- Holds an ER32 collet and tap; slides 18 mm out and 5 mm in from home while being turned. Distances run back from its nose face, at home.
- Collet: ISO 15488 ER32, mouth 32, 8° a side, 34 free depth. Nut: M40 × 1.5, at least 14 long.
- Body: 34 bore from 26 to 56, O-ring at 29, vents at 54, then 28 bore to 108.5 with four 5 mm ball races, open at 56 and running to 92.
- Drive: 100 N m through four rows of three 4.762 balls on 14 radius, lowest centres at 77.5; they roll half of each stroke.
- Stop washer's face at 101.5 sets home.
- Fixed post on the axis: 17 head from 51.5, 13 guide ending at 80.5 in a 0.3 chamfer, then 10 shank. The guide's end stops the outward stroke with 2,000 N.
- Return spring: 17 outside, from 53.5 to 98.5.
- Screwed plug, M22 × 1, 6 long, front at 40.
- Greased; trapped air must escape. 3,000 a year.

Ball tracks, slide and collet cone all need hard ground surfaces, so this is 20MnCr5, turned, milled, carburised and ground, with the tracks lapped.

The stem is 33.96 mm and the tail 27.94 mm, giving 0.04 and 0.06 mm of play. The stem ends at 50.5 mm, so 0.5 mm is left before the body's step at full push.

Four closed tracks of 2.5 mm radius measure 21.5 mm between end centres: 9.5 for three balls, 11.5 for their rolling and 0.5 spare. Beneath them 2.6 mm of wall remains over the 18 mm spring chamber. Taken as a plain tube of 23.2 by 18 mm, that section sees about 64 MPa at 100 N m.

A 3 mm web with a 10.5 mm hole closes the rear. It carries the return spring and meets the guide on a 34 mm² ring: 2,000 N gives 59 MPa. Four 2.5 mm ports let the chamber breathe.

CAD program (CadQuery, mm):

```python
"""Spindle."""

from math import cos, radians, sqrt, tan
import cadquery as cq

TENSION, COMPRESSION = 18, 5  # strokes from home
SPARE = 0.5  # room left where a stroke must not end
ROOT_R = 0.5
UNDERCUT, UNDERCUT_W = 0.3, 2  # run-out of the grinding wheel
BORE_D, BORE_STEP, TAIL_BORE, BORE_FLOOR = 34, -62.5, 28, -10  # guide the spindle's stem and tail
SLIDE_PLAY, TAIL_PLAY = 0.04, 0.06  # off the stem; off the tail, which the balls centre
VENT_D = 2.5
ROWS, ROW_BALLS, BALL_D = 4, 3, 4.762  # 3/16 inch
RACE_D = 5
CONTACT_ANGLE = 45
RACE_OFFSET = (RACE_D - BALL_D) / 2 * cos(radians(CONTACT_ANGLE))
TRACK_R = TAIL_BORE / 2 + RACE_OFFSET
RACE_MARGIN = 1  # at full tension the tracks still keep the lowest balls so far inside the races
CONE_D, CONE_ANGLE = 32, 8
NOSE_M = 40
NOSE_L = 16
NOSE_CHAMFER = 1
STEM_D, TAIL_D = BORE_D - SLIDE_PLAY, TAIL_BORE - TAIL_PLAY
LEAD_IN, LEAD_IN_L = 0.6, 1.5  # passes the O-ring
SOCKET_D, SOCKET_L = 22.4, 40  # room for the collet and the tap's shank
CHAMBER_D, WEB_T, WEB_HOLE_D = 18, 3, 10.5  # takes the return spring
CONE_L = (CONE_D - SOCKET_D) / 2 / tan(radians(CONE_ANGLE))
STOP_M = 22
STOP_L = 6
LIP_TOP = 6.5
WASHER_T = 2
GAUGE_Z = 125
NOSE_Z = LIP_TOP  # with no collet in it, the nut runs on until its lip meets the nose
HOME_Z = GAUGE_Z + BORE_FLOOR - COMPRESSION - WASHER_T  # underside of the stop washer
STEM_TOP = GAUGE_Z + BORE_STEP - COMPRESSION - SPARE
BALL_Z = GAUGE_Z + BORE_STEP + RACE_MARGIN + TENSION + COMPRESSION / 2  # the lowest balls
SPINDLE_L, STEM_L = HOME_Z - NOSE_Z, STEM_TOP - NOSE_Z
TRACK_FROM = BALL_Z - NOSE_Z - COMPRESSION / 2  # centres of a track's ends: the balls roll half of each stroke
TRACK_TO = BALL_Z - NOSE_Z + (ROW_BALLS - 1) * BALL_D + TENSION / 2 + SPARE
PORT_Z = GAUGE_Z + BORE_STEP - NOSE_Z  # the spring chamber breathes into the races' mouths


def rims(*places):
    """A test for the circular edges at the given (radius, z)."""
    return lambda e: e.geomType() == "CIRCLE" and any(
        abs(e.radius() - r) < 1e-3 and abs(e.Center().z - z) < 1e-3 for r, z in places)


def run_out(radius, z):
    """The points of a half section at the foot of a ground diameter that rises from a shoulder at z."""
    return (radius - UNDERCUT, z), (radius - UNDERCUT, z + UNDERCUT_W - 2 * UNDERCUT), (radius, z + UNDERCUT_W)


def ball_track():
    """The room of one track in the spindle, on the axis."""
    r = RACE_D / 2
    mid = r * sqrt(0.5)
    return (
        cq.Workplane("XZ")
        .moveTo(0, TRACK_FROM - r)
        .threePointArc((mid, TRACK_FROM - mid), (r, TRACK_FROM))
        .lineTo(r, TRACK_TO)
        .threePointArc((mid, TRACK_TO + mid), (0, TRACK_TO + r))
        .close()
        .revolve(360, (0, 0, 0), (0, 1, 0))
    )


track = ball_track()
vent = cq.Workplane("YZ", origin=(-TRACK_R / 2, 0, PORT_Z)).circle(VENT_D / 2).extrude(TRACK_R / 2)
nose, stem, tail, web, seat = NOSE_M / 2, STEM_D / 2, TAIL_D / 2, SPINDLE_L - WEB_T, SOCKET_L + STOP_L
groove = seat - UNDERCUT_W / 2  # middle of the relief under the seat

spindle = (
    cq.Workplane("XZ")
    .polyline([
        (CONE_D / 2, 0), (nose, 0), (nose, NOSE_L), *run_out(stem, NOSE_L),
        (stem, STEM_L - LEAD_IN_L), (stem - LEAD_IN, STEM_L), *run_out(tail, STEM_L),
        (tail, SPINDLE_L - LEAD_IN_L), (tail - LEAD_IN, SPINDLE_L), (WEB_HOLE_D / 2, SPINDLE_L),
        (WEB_HOLE_D / 2, web), (CHAMBER_D / 2, web), (CHAMBER_D / 2, groove), (STOP_M / 2, groove),
        (STOP_M / 2, SOCKET_L), (SOCKET_D / 2, SOCKET_L), (SOCKET_D / 2, CONE_L),
    ])
    .close()
    .revolve(360, (0, 0, 0), (0, 1, 0))
)
spindle = spindle.edges().filter(rims((nose, 0), (nose, NOSE_L))).chamfer(NOSE_CHAMFER)
spindle = (
    spindle.edges()
    .filter(rims((stem - UNDERCUT, NOSE_L), (tail - UNDERCUT, STEM_L), (CHAMBER_D / 2, web)))
    .fillet(ROOT_R)
)

relief = (
    cq.Workplane("XY", origin=(0, 0, groove))
    .circle(SOCKET_D / 2)
    .extrude(UNDERCUT_W / 2, both=True)
    .faces("<Z or >Z")
    .edges()
    .fillet(ROOT_R)
)
spindle = spindle.cut(relief)

rows = cq.Workplane("XY").polarArray(TRACK_R, 0, 360, ROWS)
spindle = spindle.cut(rows.eachpoint(lambda loc: track.val().moved(loc)))
spindle = spindle.cut(rows.eachpoint(lambda loc: vent.val().moved(loc)))

result = spindle
```
